Behind the port rear post of a helicopter truss, a 2 mm shelf plate carries a 2.5 kg battery and a 3 kg avionics box, and needs one support from below that is fixed to the post only. Measured from the middle of the post's rear face, which is 25 mm wide, at the height of the plate's underside, the plate runs from 36 to 431 mm aft and from 60 mm inboard to 57 mm outboard; the battery's centre is 131 mm aft and the box's 321 mm aft and 19 mm inboard. The post's face leans forward by 10.3° and inboard by 10° toward the top and is turned 1.8° in plan, hard landings reach 3 g, and ten sets a year stand outdoors.

One arm under the plate's middle is enough if it resists twist, because the avionics box sits 19 mm to one side. A closed tube does that much better than an angle or a flat bar.

The arm is 25 mm square S355 tube with a 1.5 mm wall. It matches the width of the post's face, and its flat top takes the plate. But the post leans inboard and the arm stands upright, so the arm's upper outboard and lower inboard corners overhang the face by 1.6 mm. There the post's rounded edge leaves a gap of up to 3 mm, which must be built up with weld on the post before the arm is welded all round. The model doesn't have this build-up yet. Counting 6 kg at 250 mm and 3 g, the root sees 44 N m, or about 44 MPa.

It is 429 mm long and ends level with the plate's rear edge. The front end has a compound cut, 10.3° in side view and 1.8° in plan, to lie flat on the leaning post's face; the rear end is cut square. Sawing is all the shaping the tube needs before welding and paint. The helicopter stands 3.8° nose down on its handling wheels, so rain would run in through an open rear end to the welded root and rust the bare inside. A 2 mm cap of S355, 22 mm square, is set flush in that end and welded all round before painting. With the root welded all round too, the inside is sealed.

The part in CadQuery (millimetres):

```python
"""Rack arm with its welded end cap. x runs aft along the tube's axis from the post's face, y inboard and z up; the plate's underside lies at z = 12.5."""

import math
import cadquery as cq

BAR = 25
WALL = 1.5
RADIUS = 1.5 * WALL
FLOOR_Z, LEAN, TOP_Z = 500, 10, 1195
REAR_POST_U = (365, 235)
REAR_POST_DEEP = 45
RACK_Z = 897
RACK_Y = (350, 745)


def sin(angle):
    return math.sin(math.radians(angle))


def cos(angle):
    return math.cos(math.radians(angle))


TOP_V = (TOP_Z - FLOOR_Z) / cos(LEAN)
RAKE = (REAR_POST_U[0] - REAR_POST_U[1]) / TOP_V  # the rear post's slope in the plane of the truss

# The middle of the port rear post's back at the arm's height
ARM_V = (RACK_Z - BAR / 2 - FLOOR_Z - BAR / 2 * sin(LEAN)) / cos(LEAN)
BEHIND_POST = REAR_POST_U[0] - RAKE * ARM_V + REAR_POST_DEEP / 2 * math.hypot(1, RAKE)
LENGTH = RACK_Y[1] - BEHIND_POST


def rounded_bar(size, r, start, end):
    """A solid square bar along x with rounded long edges."""
    return (
        cq.Workplane("YZ", origin=(start, 0, 0))
        .rect(size, size)
        .extrude(end - start)
        .edges("|X")
        .fillet(r)
    )


CAP_T = 2
spare = 20

# The tube, with its mitre against the rear post
arm = rounded_bar(BAR, RADIUS, -spare, LENGTH).cut(
    rounded_bar(BAR - 2 * WALL, RADIUS - WALL, -2 * spare, LENGTH + spare)
)
post = (
    cq.Workplane(cq.Plane(origin=(0, 0, 0), normal=(1, RAKE * sin(LEAN), RAKE * cos(LEAN))))
    .rect(8 * BAR, 8 * BAR)
    .extrude(-4 * spare)
)
arm = arm.cut(post)

# A cap welded flush into its square rear end, against rain; the cap is drawn to the middle of the wall, so that the two join.
cap = rounded_bar(BAR - WALL, RADIUS - WALL / 2, LENGTH - CAP_T, LENGTH)

result = arm.union(cap)
```
